Cables for a robot's wrist pass through the middle of a greased gear drive. Design the lining that keeps cables and grease apart. Distances run back along the axis from the floor of the forearm's recess.

- The recess is 74 mm across and 6 mm deep, with six M3 threads on 63 mm and an O-ring of 50 × 2 in its floor. The gear unit's output face closes it.
- Around the part, a hollow shaft of 29 mm bore spins at up to 2,750 rpm, and a gear web has a 27.5 mm hole.
- A lip seal for a 26 mm shaft sits from 82 to 86 mm. Behind it, a fixed plate with a 26.5 mm hole reaches to 92.5 mm.
- The end must stay within 92 mm.
- Two cables of 6.5 mm and two of 5 mm pass, with plugs of 12 × 9 × 8 mm. They twist by ±180°.
- The part turns with the forearm, at 55 rpm at most.

Cables will rub inside and a seal's lip outside, so I want a slick material that resists grease. Acetal does both, is light, and turns cleanly from rod.

The seal fixes the outside at 26 mm. A 2 mm wall leaves a 22 mm bore: the four cables fill 28% of it, and their plugs pass endways. The tube clears the spinning shaft by 1.5 mm, the gear web by 0.75 mm and the fixed plate by 0.25 mm. It is 89.9 mm long overall, so the seal's lip runs on plain surface short of the end chamfer. Both mouths of the bore are chamfered for the cables.

At the forearm a flange of 73.9 mm is drawn onto the O-ring by six M3 screws. It is 5.9 mm thick in a 6 mm recess. The gear unit therefore seats on the forearm and never on plastic. The screw heads are sunk 3.2 mm for the same reason.

The model, in OpenSCAD:

```openscad
// Roll tube. z runs back from the flange's rear face; the floor of the forearm's recess, from which the brief measures, is at z = -5.9.

$fn = 192;

CLEARANCE = 3.4;  // M3
LEAD = 0.5;  // chamfer on the outside of the tube's end

NOSE_END = 228;
ROLL_UNIT_AT = 34;
ROLL_OUT = [22, 44];
ROLL_PLATE_T = 8;
TUBE_D = 26;
TUBE_BORE = 22;
TUBE_RECESS = [74, 6];
TUBE_PLAY = 0.1;
TUBE_FLANGE = [for (size = TUBE_RECESS) size - TUBE_PLAY];  // six screws draw it onto its O-ring in the forearm, clear of the reducer's face
TUBE_SCREWS = 6;
TUBE_PCD = 63;
TUBE_SINK = [6, 3.2];  // diameter, depth of the counterbore
ROLL_FACE_AT = NOSE_END + ROLL_UNIT_AT + ROLL_OUT[1];
TUBE_L = ROLL_FACE_AT - NOSE_END + ROLL_PLATE_T - 2;

eps = 0.01;

// Half section, as (radius, z)
TUBE_OUTSIDE = [
    [TUBE_D / 2 - LEAD, TUBE_L],
    [TUBE_D / 2, TUBE_L - LEAD],
    [TUBE_D / 2, 0],
    [TUBE_FLANGE[0] / 2, 0],
    [TUBE_FLANGE[0] / 2, -TUBE_FLANGE[1]]
];
TUBE_INSIDE = [
    [TUBE_BORE / 2 + 1, -TUBE_FLANGE[1]],
    [TUBE_BORE / 2, 1 - TUBE_FLANGE[1]],
    [TUBE_BORE / 2, TUBE_L - 0.8],
    [TUBE_BORE / 2 + 0.8, TUBE_L]
];

module ring(count, pcd) {
    for (k = [0 : count - 1])
        rotate([0, 0, 360 * k / count])
            translate([pcd / 2, 0, 0])
                children();
}

// A through hole that enters at z = 0 and goes down, with its counterbore
module screw_hole(d, depth, sink) {
    translate([0, 0, -depth - eps])
        cylinder(d = d, h = depth + 2 * eps);
    translate([0, 0, -sink[1]])
        cylinder(d = sink[0], h = sink[1] + eps);
}

difference() {
    rotate_extrude()
        polygon(concat(TUBE_OUTSIDE, TUBE_INSIDE));
    ring(TUBE_SCREWS, TUBE_PCD)
        screw_hole(CLEARANCE, TUBE_FLANGE[1], TUBE_SINK);
}
```
